Some joints in a toy rover need a pin that reaches through two parts and ends in a firm stop, which can also hold the end of a cross axle. From the stop's plane, the parts span 0.1 to 7.9 mm and 8.1 to 15.9 mm, with 4.9 mm holes and counterbores, 6.26 x 0.6 mm, at every face. In two of the six places the first part is absent; in two others the second ends at 15.3 mm, without its far counterbore. On the other side, an axle 4.78 mm over its tips, with 1.84 mm arms, may enter up to 0.1 mm from the plane. Where such an axle ties the rover's sides together, it pushes on the stop with about 5 N. Neighbours on the 8 mm grid may carry the same piece. Children fit and remove it by hand. Make 600,000 a year, in two colours.

A pin, a stop and an axle socket in one acetal moulding save the child two loose pieces.

The stop is a bush 7.4 mm across, so two fit side by side on the 8 mm grid, and 7.8 mm long. Its waist is 6.7 mm, which leaves a flange at each end for the fingers. The inner flange has four scallops.

Its cross hole is blind. It flares at the mouth and narrows to 4.74 mm, so the axle is gripped near the bottom. A floor 0.75 mm thick separates it from the pin's bore and takes the 5 N push.

The pin is 15.9 mm long and 4.8 mm thick, with a 3.2 mm bore. Lips at its tip click into the second part's far counterbore, or behind the part that has none. Where the first part is absent, those lips and the ribs near them hold alone, and the lips only against a pull. The tie axle's 5 N pushes the other way, so just the friction of four ribs, at most 0.05 mm tight, resists it, and that can't be counted on: if they slip, the pin slides on by 8 mm until its collar meets the second part. A stop on the pin itself at 8 mm wouldn't pass through the first part in the other four places. So the frame's designer is asked to put one of the rover's three-hole beams into each of these two places as the first part, laid along the second, 7.8 mm thick and with the same hole and counterbores. The collar then meets the beam after 0.05 mm, and the beam meets the second part after another 0.2 mm, so the push moves the pin by about 0.25 mm instead of 8. The pin fits these beams as it is; without them, it has no firm stop there. A second set of ribs grips in the first part, and a closed slot lets the wall spring there. A half collar fills the first counterbore.

CAD program (FreeCAD, mm):

```python
"""Stop pin. A bush below the origin, a pin for two holes above."""

import math
import FreeCAD as App
import Part
from FreeCAD import Vector

U = 8  # hole pitch
DRAFT = 0.6
SLOPE = math.tan(math.radians(DRAFT))
CBORE_DEPTH = 0.6  # of the counterbores in the parts that the pin holds; 0.8 would leave them too deep a thin rim to fill
CROSS_D, CROSS_ARM = 4.74, 1.86  # a cross hole at its tightest: it grips the axle's tips and drives it by the flanks
END_GAP = 0.1  # each end of a piece stays this far inside the grid
CROSS_LEAD = 0.4
CROSS_LEAD_ANGLE = 35
PIN_D, PIN_BORE = 4.8, 3.2  # the pin is free in a 4.9 hole
RIB_D, RIB_R, TIP_RIBS, MIDDLE_RIBS = 5, 0.8, (3.6, 6.8), (2.6, 6.4)  # only four thin ribs on the sprung walls rub in a hole
LIP_D, LIP_R, LIP_L = 5.5, 2.35, 0.75  # two crescent lips, each bent in by 0.3: about 15 N to push in, 20 N to pull out
COLLAR_D, COLLAR_L = 6, 2 * CBORE_DEPTH + END_GAP
SLOT_W, SLOT_L, MIDDLE_SLOT = 1.2, 6.4, (1.2, 7.8)
BUSH_D, BUSH_WAIST, BUSH_FLANGE = 7.4, 6.7, 1.2
Z = Vector(0, 0, 1)


def turned(*points):
    """A closed half section (radius, z), revolved about Z."""
    corners = [Vector(r, 0, z) for r, z in points]
    return Part.Face(Part.makePolygon(corners + corners[:1])).revolve(Vector(), Z, 360)


def around(shape):
    """Four copies about Z, on the diagonals."""
    return [shape.rotated(Vector(), Z, angle) for angle in (45, 135, 225, 315)]


def cross(arm, radius, reach, z):
    """The outline of two crossed bars with rounded inner corners."""
    a, c = arm / 2, arm / 2 + radius
    m = c - radius * math.sqrt(0.5)
    edges = []
    for i in range(4):
        turn = App.Rotation(Z, 90 * i)
        p = [turn.multVec(Vector(x, y, z)) for x, y in
             [(reach, -a), (reach, a), (c, a), (m, m), (a, c), (a, reach)]]
        edges += [
            Part.LineSegment(p[0], p[1]).toShape(),
            Part.LineSegment(p[1], p[2]).toShape(),
            Part.Arc(p[2], p[3], p[4]).toShape(),
            Part.LineSegment(p[4], p[5]).toShape(),
        ]
    return Part.Wire(edges)


def drafted_cross(d, arm, z0, z1, angle=DRAFT):
    """A cross of diameter d at z0, narrowing toward z1."""
    inset = (z1 - z0) * math.tan(math.radians(angle))
    bars = Part.makeLoft([cross(arm, 0.3, d, z0), cross(arm - 2 * inset, 0.3 + inset, d, z1)], True, True)
    tips = Part.makeCone(d / 2, d / 2 - inset, z1 - z0, Vector(0, 0, z0))
    return bars.common(tips.rotated(Vector(), Z, 45))  # the cone's seam lies between the arms


def cross_socket(mouth, bottom):
    """A cross hole along Z that flares at its mouth and is tightest at its bottom."""
    wider, flare = 2 * (bottom - mouth) * SLOPE, 2 * CROSS_LEAD * math.tan(math.radians(CROSS_LEAD_ANGLE))
    throat = mouth + CROSS_LEAD + 0.1
    return [
        drafted_cross(CROSS_D + wider, CROSS_ARM + wider, mouth, bottom),
        drafted_cross(CROSS_D + wider + flare, CROSS_ARM + wider + flare, mouth, throat, CROSS_LEAD_ANGLE),
    ]


def friction_rib(z0, z1):
    return turned((0, z0), (RIB_R - 0.15, z0), (RIB_R, z0 + 0.7), (RIB_R, z1 - 0.5), (RIB_R - 0.15, z1), (0, z1))


def slot(z0, z1):
    """A round-ended slot along Z, through the pin in X."""
    x, r = -LIP_D, SLOT_W / 2
    low, high = z0 + r, z1 - r
    wire = Part.Wire([
        Part.LineSegment(Vector(x, -r, low), Vector(x, -r, high)).toShape(),
        Part.Arc(Vector(x, -r, high), Vector(x, 0, z1), Vector(x, r, high)).toShape(),
        Part.LineSegment(Vector(x, r, high), Vector(x, r, low)).toShape(),
        Part.Arc(Vector(x, r, low), Vector(x, 0, z0), Vector(x, -r, low)).toShape(),
    ])
    return Part.Face(wire).extrude(Vector(2 * LIP_D, 0, 0))


def prong(holes):
    """The slotted end of a friction pin, from z = 0 through so many holes. Its lips, ramped on both sides, click into the far counterbore; a second slot lets it spring in the first of two holes."""
    tip, last, rise = holes * U - END_GAP, (holes - 1) * U, (LIP_D - PIN_D) / 2
    foot = tip - LIP_L
    lip = turned((0, foot - 0.1), (LIP_R - rise - 0.1, foot - 0.1), (LIP_R, foot + rise), (LIP_R - 0.3, tip), (0, tip))
    end = turned((0, 0), (PIN_D / 2, 0), (PIN_D / 2, tip - 0.3), (PIN_D / 2 - 0.2, tip), (0, tip))
    extras = [lip.translated(Vector(0, way * (LIP_D / 2 - LIP_R), 0)) for way in (-1, 1)]
    ribs = [(last + TIP_RIBS[0], last + TIP_RIBS[1])]
    slots = [(tip - SLOT_L, tip + SLOT_W)]
    if holes > 1:
        ribs.append(MIDDLE_RIBS)
        slots.append(MIDDLE_SLOT)
    for z0, z1 in ribs:
        extras += around(friction_rib(z0, z1).translated(Vector(RIB_R - RIB_D / 2, 0, 0)))
    end = end.multiFuse(extras).removeSplitter()
    end = end.cut(Part.makeCone(PIN_BORE / 2 - tip * SLOPE, PIN_BORE / 2, tip))
    for z0, z1 in slots:
        end = end.cut(slot(z0, z1))
    return end.removeSplitter()


def spool(z0, z1, flange=BUSH_FLANGE):
    """A bush: two flanges and a waist."""
    r, waist = BUSH_D / 2, BUSH_WAIST / 2
    return turned((0, z0), (r, z0), (r, z0 + flange), (waist, z0 + flange + 0.3), (waist, z1 - flange - 0.3), (r, z1 - flange), (r, z1), (0, z1))


part = spool(END_GAP - U, -END_GAP)
# scallops in the inner flange
for scallop in around(Part.makeCylinder(1.6, 2 * BUSH_FLANGE, Vector(BUSH_D / 2 + 1.3, 0, -2 * BUSH_FLANGE))):
    part = part.cut(scallop)
part = part.fuse(Part.makeCylinder(COLLAR_D / 2, COLLAR_L / 2 + END_GAP, Vector(0, 0, -END_GAP))).removeSplitter()
part = part.fuse(prong(2)).removeSplitter()
for hole in cross_socket(END_GAP - U, -END_GAP):
    part = part.cut(hole)

result = part.removeSplitter()
Part.show(result)
```
